- Hinge pin for the swinging track of a small tube pump.
- Datum: the outer face of the pump plate.
- Plate: 5 mm thick, with an M4 thread right through. Its back lies flat on a cover, so nothing may stick out there.
- Track: a 6 mm bore, from 0.6 to 25 mm above the datum. It turns 36 degrees by hand at each tube change and must not come off.
- A wave washer, 6.2 x 10 mm, fills the 0.6 mm under the track. It must stay compressed to about 20 N, so that its friction holds the track open.
- Load: the pump tube pushes the track sideways, 16 mm above the datum. The post's share is about 25 N. A hand may also lean on the open track.
- A door closes 31 mm above the datum.
- Occasional drips of dilute acid or base, wiped off with detergent.
- Quantity: 1500 a year.

I turn the post in one piece with its thread, journal and head, so the track's play depends on a single length. That length is 25 mm: 24.4 mm of track and 0.6 mm for the wave washer. A shoulder seats on the plate, so tightening the post can't crush the washer.

The journal is 5.96 mm, which leaves 0.04 mm in the bore. More play would pass straight into the pump's squeeze.

The weak point is the 3 mm relief groove between thread and shoulder. The tube's load bends it with 25 N x 17 mm / 2.65 mm³ = 160 MPa. Soft stainless would have little left for a hand leaning on the track. Bar of 17-4PH is sold already aged and yields above 700 MPa. It is passivated against drips.

The M4 end is 5 mm long with its groove, like the plate, and ends flush with its back. The 8 mm head keeps the track on and has a 1.5 mm slot for a screwdriver. It ends 3 mm below the door.

The model, in FreeCAD:

```python
"""Track post. z = 0 is the plate's back; the datum, the plate's outer face, is at z = 5."""

import FreeCAD as App
import Part
from FreeCAD import Vector

PLATE = (68, 70, 5)


def block(x0, x1, y0, y1, z0, z1):
    return Part.makeBox(x1 - x0, y1 - y0, z1 - z0, Vector(x0, y0, z0))


def barrel(d, low, high):
    return Part.makeCylinder(d / 2, high - low, Vector(0, 0, low))


def spun(profile):
    """The solid that corners (r, z) sweep about z."""
    points = [Vector(r, 0, z) for r, z in profile]
    face = Part.Face(Part.makePolygon(points + points[:1]))
    return face.revolve(Vector(0, 0, 0), Vector(0, 0, 1), 360)


def filled(side):
    """The solid within a turned profile."""
    return spun([(0, side[0][1]), *side, (0, side[-1][1])])


def groove(d, low, high):
    return barrel(2 * d, low, high).cut(barrel(d, low, high))


TRACK_POST_SIDE = [(1.5, 0), (2, 0.5), (2, PLATE[2]), (2.98, PLATE[2]), (2.98, 30), (4, 30), (4, 32.5), (3.5, 33)]
THREAD_RELIEF = (3, PLATE[2] - 1, PLATE[2])
DRIVER_SLOT = 1.5

top = TRACK_POST_SIDE[-1][1]
post = filled(TRACK_POST_SIDE)
post = post.cut(groove(*THREAD_RELIEF))
post = post.cut(block(-5, 5, -DRIVER_SLOT / 2, DRIVER_SLOT / 2, top - DRIVER_SLOT, top))

result = post.removeSplitter()
Part.show(result)
```
